This piece closes the front of a 42 mm gearhead, carries its output bearings and bolts to the customer's machine. Distances run rearward from the mounting face.

- Machine: four M4 screws on a 35 mm circle, reaching up to 10 mm in.
- Front bearing 6001 (28 mm outside, 8 wide): from −2 to 6 mm. Its proud 2 mm locate the unit. It must stay put under 150 N either way.
- Rear bearing 6001: from 8.5 to 16.5 mm. It must slide under a spring.
- Between them: circlip DIN 472 28 × 1.2 from 6 mm, then a seat ring and the spring.
- Ring gear, 42 mm outside, from 9 mm: bore 40 mm to 12.2, then internal thread M39 × 0.5 to 16.3. The joint is tightened to 30 N m.
- A turning carrier starts at 17.3 mm.
- Loads: 560 N on the front bearing, 320 N on the rear one, 11.3 N m about the axis. It may run 70 K above the room.
- 1,000 a year.

Two bearings, a register and a thread must share one axis, so I turn the piece from 6061 and cut bore, register and thread in one chucking. The mounting face and its threads follow.

The front seat is 27.98 mm, a 0.02 mm press. Aluminium outgrows the bearing by about 0.024 mm at 70 K, so retaining compound has to back the press up. The rear seat is 28.01 mm, so that ring slides. The groove between them is 29.4 mm across and 1.3 wide.

Outside, a 42 mm rim of 9 mm meets the ring gear. A 39.98 mm register, 3 mm long, centres it before the M39 × 0.5 thread, and a 1 mm relief lets the threading tool run out.

The M4 threads are 10 mm deep. Their drill points end at 11.8 mm, just short of the relief at 12, where a full-size drill would break out. Beside the circlip groove only 0.8 mm of wall remains, and 0.5 mm outside the thread's last millimetre. That is the price of a 35 mm circle round a 28 mm bearing.

The model, in CadQuery:

```python
"""Front flange."""

import math
import cadquery as cq

LEAD_IN = 0.3
SLIP = 0.02  # comes off a spigot
PRESS = 0.02  # comes off the bore of a pressed seat
SLIDE = 0.01  # goes onto the seat of a bearing ring that must slide
PITCH = {2: 0.4, 2.5: 0.45, 3: 0.5, 4: 0.7, 12: 1.5, 16: 1.5}
TAP_DRILL = {2: 1.6, 2.5: 2.05, 3: 2.5, 4: 3.3, 12: 10.5, 16: 14.5}
DRILL_POINT = 140
OUTPUT_BEARING = (12, 28, 8, 17)  # 6001-2Z C3; the front one's outer ring is the 28 mm pilot
FLANGE_CLIP = (29.4, 1.2, 2.9, 4.8, 2, 5.4)  # DIN 472 28 x 1.2
CLIP_PLAY = 0.1
GEARHEAD_D = 42
PILOT_H = 2
MOUNT_CIRCLE = 35
MOUNT_THREAD = 4
MOUNT_DEPTH = 10
FLANGE_RIM, FLANGE_L = 9, 16.5
REGISTER_D = 40
FLANGE_REGISTER = 3
CASE_THREAD = 39
CASE_THREAD_CHAMFER = 0.4
RELIEF_W = 1
MALE_RELIEF_D = 38.2
FLANGE_CLIP_AT = OUTPUT_BEARING[2] - PILOT_H

FLANGE_RELIEF = FLANGE_RIM + FLANGE_REGISTER
FLANGE_BORE, FLANGE_REAR_BORE = OUTPUT_BEARING[1] - PRESS, OUTPUT_BEARING[1] + SLIDE


def turned(outline):
    """A turned piece from the (radius, z) corners of its half section."""
    return cq.Workplane("XZ").polyline(outline).close().revolve(360, (0, 0, 0), (0, 1, 0))


def drilled_depth(thread, depth):
    """How deep the full diameter of the tap drill goes for a blind thread."""
    return round(depth + 1.5 * PITCH[thread] + 0.15, 1)


def point_length(d):
    return d / 2 / math.tan(math.radians(DRILL_POINT / 2))


def tapped(thread, depth):
    """A blind tapped hole that runs from the origin along +z, with the drill's point."""
    core, floor = TAP_DRILL[thread], drilled_depth(thread, depth)
    return turned([
        (0, -0.5),
        (thread / 2, -0.5),
        (thread / 2, depth),
        (core / 2, depth),
        (core / 2, floor),
        (0, floor + point_length(core)),
    ])


rim_r = GEARHEAD_D / 2
register_r = (REGISTER_D - SLIP) / 2
relief_r = MALE_RELIEF_D / 2
thread_r = CASE_THREAD / 2
bore_r, rear_bore_r = FLANGE_BORE / 2, FLANGE_REAR_BORE / 2
groove_r = FLANGE_CLIP[0] / 2
groove_front = FLANGE_CLIP_AT - CLIP_PLAY
groove_rear = groove_front + FLANGE_CLIP[1] + CLIP_PLAY

flange = turned([
    # outside, front to rear
    (rim_r - LEAD_IN, 0),
    (rim_r, LEAD_IN),
    (rim_r, FLANGE_RIM),
    (register_r, FLANGE_RIM),
    (register_r, FLANGE_RELIEF - LEAD_IN),
    (register_r - LEAD_IN, FLANGE_RELIEF),
    (relief_r, FLANGE_RELIEF),
    (relief_r, FLANGE_RELIEF + RELIEF_W),
    (thread_r, FLANGE_RELIEF + RELIEF_W),
    (thread_r, FLANGE_L - CASE_THREAD_CHAMFER),
    (thread_r - CASE_THREAD_CHAMFER, FLANGE_L),
    # bore, rear to front
    (rear_bore_r + LEAD_IN, FLANGE_L),
    (rear_bore_r, FLANGE_L - LEAD_IN),
    (rear_bore_r, groove_rear),
    (groove_r, groove_rear),
    (groove_r, groove_front),
    (bore_r, groove_front),
    (bore_r, LEAD_IN),
    (bore_r + LEAD_IN, 0),
])

hole = tapped(MOUNT_THREAD, MOUNT_DEPTH).val()
holes = (
    cq.Workplane("XY")
    .polarArray(MOUNT_CIRCLE / 2, 0, 360, 4)
    .eachpoint(lambda loc: hole.moved(loc))
)

result = flange.cut(holes)
```
